Between two 3 mm fuselage frames centred at x 755 and x 900, a drone needs a shelf with its top at z 143, where the walls leave at least 40 mm on each side of the centreline. Each frame has a slot for a tab on the centreline, 20.2 mm wide and from z 139.9 to z 143.1. It carries a satellite receiver 40 mm across at x 798, a control receiver 16 × 34 mm at x 829, and at x 868 a radio on a heat sink whose base is 58 × 32 mm and whose eight fins, 38.3 mm over all lengthwise and 32 mm wide, must hang 12 mm down into a fan's air. All this weighs about 0.1 kg and sees 3 g, the bay can be damp, and 150 are needed a year.

At 3 g the load is only 3 N, so stiffness and easy fixing matter more than strength. The shelf is 3 mm birch plywood, laser cut and sealed, 60 mm wide and 142 mm long between the frames.

A 20 mm tab at each end enters its frame, which sets the height without a jig while the glue cures.

The opening for the fins is 39.1 × 32.8 mm, 0.4 mm clear all round. The heat sink's base is longer than this and rests on 9.4 mm of shelf at the front and rear. On each side of the opening 13.6 mm of plywood remains to join the two ends. There is also a 20 mm hole under the satellite receiver.

CAD program (FreeCAD, mm):

```python
"""Radio shelf. x and y are the fuselage's; z = 0 is the middle of the plywood, at z 141.5 in the fuselage."""

import FreeCAD as App
import Part
from FreeCAD import Vector

GAP = 0.4  # round the heat sink's fins
PLY = 3
HATCH_FRAME_X = 755
LEG_FRAME_X = 900
TAB = 20
SHELF_W = 60
GNSS_D = 40
GNSS_X = 798
RADIO_X = 868
SINK, SINK_FIN, SINK_FINS, SINK_PITCH = (58, 32, 2), (1.2, 12), 8, 5.3  # the radio's heat sink: base, a fin, their number and pitch


def oblong(x0, x1, y0, y1):
    return Part.makeBox(x1 - x0, y1 - y0, PLY, Vector(x0, y0, -PLY / 2))


def floor_between(front, rear, width, tab=TAB):
    """A floor from one frame to the next, with a tab into each."""
    floor = oblong(front + PLY / 2, rear - PLY / 2, -width / 2, width / 2)
    tabs = oblong(front - PLY / 2, rear + PLY / 2, -tab / 2, tab / 2)
    return floor.fuse(tabs).removeSplitter()


shelf = floor_between(HATCH_FRAME_X, LEG_FRAME_X, SHELF_W)
shelf = shelf.cut(Part.makeCylinder(GNSS_D / 4, PLY, Vector(GNSS_X, 0, -PLY / 2)))
sink_x = (SINK_FINS - 1) * SINK_PITCH + SINK_FIN[0] + 2 * GAP
sink_y = SINK[1] + 2 * GAP
shelf = shelf.cut(oblong(RADIO_X - sink_x / 2, RADIO_X + sink_x / 2, -sink_y / 2, sink_y / 2))

result = shelf
Part.show(result)
```
